- Insulates the rear end of a motor's wound core and carries the terminals of its twelve coils.
- Measured from the core's end face and axis.
- Core: 30 mm bore, twelve teeth 4.2 mm wide at 15° and every 30° on, slot floors at 16 mm. Liners stand out 2.5 mm.
- Coils: from 16.4 to 23.5 mm off axis, heads up to 6.2 mm high.
- Terminals: two pins per tooth, 0.6 x 6 mm, 24.55 mm off axis and 1.6 mm to either side of the tooth's middle. Their feet are knurled to 0.67 mm over 1.9 mm. Wire is wrapped 0.9 mm high at their root.
- Circuit board: 1.6 mm thick, 30.8 mm bore, its underside at 6.7 mm, soldered to all pins.
- An outer iron ring slides on from the far end and must stop level with the core. Its inner flats are 23.8 mm off axis, each with a socket for a tooth, 4.24 mm wide and 0.7 mm deep.
- 320 V DC, 145 °C, potted later; 3,000 a year.

Solder heat and 145 °C in use point to PPS-GF40, which is moulded. It is brittle, and that decides how the pins are held: their holes have the shank's own 0.6 mm, so only the knurl bites. A plain pin in a smaller hole could split the post. The holes are drilled 2.5 mm deep after moulding, which spares the mould 24 hair-thin cores.

Each tooth has a post, 5.4 mm wide, 1.6 thick and 5.5 high. It is wider than the iron ring's socket and starts at the core's face, so it is also the ring's stop. Its top lies 1.2 mm under the board, room for the wrapped wire. The pins end 0.7 mm above the board for solder.

The inner wall rises to 6.7 mm, keeps the coil heads off the rotor and supports the board. A 2.5 mm plate backs the liners, and the gate is sunk in a well under one tooth.

The part in CadQuery (millimetres):

```python
"""Terminal insulator. For the rear; the yoke stops on its posts, and the board lies on its wall, located by the pins."""

import math
import cadquery as cq

STATOR_D = 54
SLOTS = 12
TOOTH_W = 4.2
TOOTH_TIP = 24.5
YOKE_AT = 23.8
SLOT_FLOOR = 16
SLOT_R = 0.4
HALF_SLOT = 180 / SLOTS
SLOT_ANGLES = [90 + k * 360 / SLOTS for k in range(SLOTS)]
CAP_BORE = 30.2
CAP_T = 2.5
CAP_H = 6.7
CAP_DRAFT = 0.5
GATE_R, GATE_WELL_D, GATE_WELL_DEPTH, GATE_WELL_DRAFT = 20, 2.6, 0.7, 10  # a well under one tooth keeps the gate's vestige off the stack
POST_W = 5.4
POST_T = 1.6
POST_H = 5.5
TERMINAL_D = 0.6
TERMINAL_SUNK = 2.5
TERMINAL_AT = 24.55
TERMINAL_PITCH = 3.2


def polar(radius, degrees):
    return radius * math.cos(math.radians(degrees)), radius * math.sin(math.radians(degrees))


def both_sides(half):
    return [(x, -y) for x, y in half] + half[::-1]


def in_slot(along, across):
    """A point given along and across a tooth, as it lies in the slot beside it, which runs along +X."""
    cos, sin = polar(1, HALF_SLOT)
    return along * cos + across * sin, along * sin - across * cos


def slot_corner():
    """The corner that a tooth makes with the slot's floor."""
    cos, sin = polar(1, HALF_SLOT)
    side = TOOTH_W / 2
    return in_slot((SLOT_FLOOR - side * sin) / cos, side)


def slot_room():
    """The room between two teeth, open outward."""
    return (
        cq.Workplane("XY")
        .polyline(both_sides([slot_corner(), in_slot(STATOR_D / 2, TOOTH_W / 2)]))
        .close()
        .extrude(CAP_T)
        .edges("|Z and <X")
        .fillet(SLOT_R)
    )


def star_plate(bore, tip):
    """Twelve teeth on a ring, with a slot on +X."""
    slot = slot_room()
    plate = (
        cq.Workplane("XY")
        .polygon(SLOTS, 2 * tip / math.cos(math.radians(HALF_SLOT)))
        .circle(bore / 2)
        .extrude(CAP_T)
    )
    for k in range(SLOTS):
        plate = plate.cut(slot.rotate((0, 0, 0), (0, 0, 1), k * 360 / SLOTS))
    return plate


def lean(height, degrees):
    return height * math.tan(math.radians(degrees))


GATE_SPOT = polar(GATE_R, HALF_SLOT)


def gate_well():
    top_r = GATE_WELL_D / 2 - lean(GATE_WELL_DEPTH, GATE_WELL_DRAFT)
    return cq.Workplane(obj=cq.Solid.makeCone(GATE_WELL_D / 2, top_r, GATE_WELL_DEPTH, cq.Vector(*GATE_SPOT, 0)))


def insulator_star(tip):
    """A plate that covers the teeth, and a wall that keeps the coil heads off the bore."""
    taper = lean(CAP_H - CAP_T, CAP_DRAFT)
    wall = (
        cq.Workplane("XZ")
        .polyline([
            (SLOT_FLOOR, CAP_T),
            (SLOT_FLOOR - taper, CAP_H),
            (CAP_BORE / 2 + taper, CAP_H),
            (CAP_BORE / 2, CAP_T),
        ])
        .close()
        .revolve(360, (0, 0, 0), (0, 1, 0))
    )
    return star_plate(CAP_BORE, tip).cut(gate_well()).union(wall)


def turned_by(point, degrees):
    cos, sin = polar(1, degrees)
    return point[0] * cos - point[1] * sin, point[0] * sin + point[1] * cos


COIL_ANGLES = [a + HALF_SLOT for a in SLOT_ANGLES]
COIL_PINS = [(TERMINAL_AT, side * TERMINAL_PITCH / 2) for side in (-1, 1)]
TERMINAL_SPOTS = [turned_by(pin, a) for a in COIL_ANGLES for pin in COIL_PINS]


def terminal_insulator_moulding():
    posts = (
        cq.Workplane("XY")
        .polarArray(YOKE_AT + POST_T / 2, HALF_SLOT, 360, SLOTS)
        .rect(POST_T, POST_W)
        .extrude(POST_H, taper=CAP_DRAFT)
    )
    return insulator_star(TOOTH_TIP).union(posts)


moulding = terminal_insulator_moulding()
terminal_holes = (
    cq.Workplane("XY", origin=(0, 0, POST_H))
    .pushPoints(TERMINAL_SPOTS)
    .circle(TERMINAL_D / 2)
    .extrude(-TERMINAL_SUNK)
)

result = moulding.cut(terminal_holes)
```
